Without a frame, the mouth of our cloth lamp hood goes out of shape. This part lies loose in the hem and keeps the mouth rectangular.

At the hem the hood measures 90.9 × 74.2 mm outside. The two shorter walls are two layers of cloth at the corner seams, 2 mm in all, and lean out by 5.6°. The two longer walls are one layer, 1 mm, and lean by 13.3°. A diffuser with 5 mm corner radii closes the mouth just below, and the light must pass freely.

The cloth pulls inward with about 2 N at the middle of a long wall; it shouldn't bow by more than 1 mm. After being squashed, the mouth must spring back. The part goes in before the diffuser is sewn on. Ten a year, two per stand.

Springing back after a squeeze asks for spring wire, and a rectangle of wire leaves the light free. I bend it from 1.6 mm stainless 301, which won't stain the cloth with rust.

The size follows from the hem. Along the length, two double layers and one wire diameter come off, corrected for the lean: 90.9 − 5.6/cos 5.6° = 85.3 mm on the centre line. Across, it is 74.2 − 3.6/cos 13.3° = 70.5 mm. The wire then lies against all four walls.

For stiffness, I take a long side as a beam on two supports. With I = π × 1.6⁴/64 = 0.32 mm⁴, 2 N bends it by 2 × 85.3³/(48 × 190,000 × 0.32) = 0.4 mm.

The corners are bent to a 4 mm radius. The ends meet in the middle of a short side with a 0.5 mm gap. There is no weld, and the hem alone wouldn't hold them in line: the wall and the diffuser back them on two sides only, so a squeeze could push them past each other. That short side would then no longer prop the long ones, which would hang from the other short side alone. With 2 N on each, their middles would move in by 2 × 42.65³/(3 × 190,000 × 0.32) = 0.9 mm from their own bending and 85.3 × 70.5 × 42.65/(2 × 190,000 × 0.32) = 2.1 mm from the turning corners, about 3 mm in all, which misses the 1 mm limit by 2 mm. So a stainless sleeve is crimped over both ends, 12 mm long, with a 1.7 mm bore and 2.1 mm outside. It keeps them in line, both short sides prop the long ones, and the 0.4 mm above holds. Across the gap the sleeve alone takes the bending, so I cut it from hard-drawn tube: soft tube could stay bent after a squeeze. It is deburred, and stands 0.25 mm proud of the wire; the cloth of the wall and the diffuser gives by that much.

CAD program (OpenSCAD, mm):

```openscad
// Softbox hoop.

$fn = 96;
eps = 0.01;

CLOTH_T = 1;
HOOD_H = 72;
HOOD_NECK = [77, 40.4];  // length, width
HOOD_MOUTH = [91, 74.5];
END_FLARE = atan2((HOOD_MOUTH[0] - HOOD_NECK[0]) / 2, HOOD_H);
SIDE_FLARE = atan2((HOOD_MOUTH[1] - HOOD_NECK[1]) / 2, HOOD_H);
DIFFUSER_DEPTH = 72.2;
HOOP_WIRE = 1.6;  // a wire in the hem keeps the mouth square
HOOP_R = 4;
HOOP_GAP = 0.5;
HOOP_SLEEVE_D = 2.1;  // hard-drawn tube, bore 1.7, crimped over the wire's ends
HOOP_SLEEVE_L = 12;

// The hood's length and width at a depth below its neck.
function hood_size(depth) = HOOD_NECK + (HOOD_MOUTH - HOOD_NECK) * depth / HOOD_H;

// On the wire's centre line: it lies against the end panels and the broad ones.
function hoop_size() =
    let (size = hood_size(DIFFUSER_DEPTH - HOOP_WIRE / 2))
    [size[0] - (4 * CLOTH_T + HOOP_WIRE) / cos(END_FLARE),
     size[1] - (2 * CLOTH_T + HOOP_WIRE) / cos(SIDE_FLARE)];

length = hoop_size()[0];
width = hoop_size()[1];

module rod_x(d, l) {
    rotate([0, 90, 0]) cylinder(d = d, h = l, center = true);
}

module rod_y(d, l) {
    rotate([90, 0, 0]) cylinder(d = d, h = l, center = true);
}

module wire() {
    for (side = [-1, 1]) {
        translate([side * length / 2, 0, 0])
            rod_y(HOOP_WIRE, width - 2 * HOOP_R + 2 * eps);
        translate([0, side * width / 2, 0])
            rod_x(HOOP_WIRE, length - 2 * HOOP_R + 2 * eps);
    }
    // bent corners
    for (mx = [0, 1], my = [0, 1])
        mirror([mx, 0, 0]) mirror([0, my, 0])
            translate([length / 2 - HOOP_R, width / 2 - HOOP_R, 0])
                rotate_extrude(angle = 90)
                    translate([HOOP_R, 0]) circle(d = HOOP_WIRE);
}

difference() {
    union() {
        wire();
        translate([length / 2, 0, 0]) rod_y(HOOP_SLEEVE_D, HOOP_SLEEVE_L);
    }
    // the sleeve, closed onto the wire, and the gap inside it
    translate([length / 2, 0, 0]) rod_y(HOOP_WIRE, HOOP_GAP);
}
```
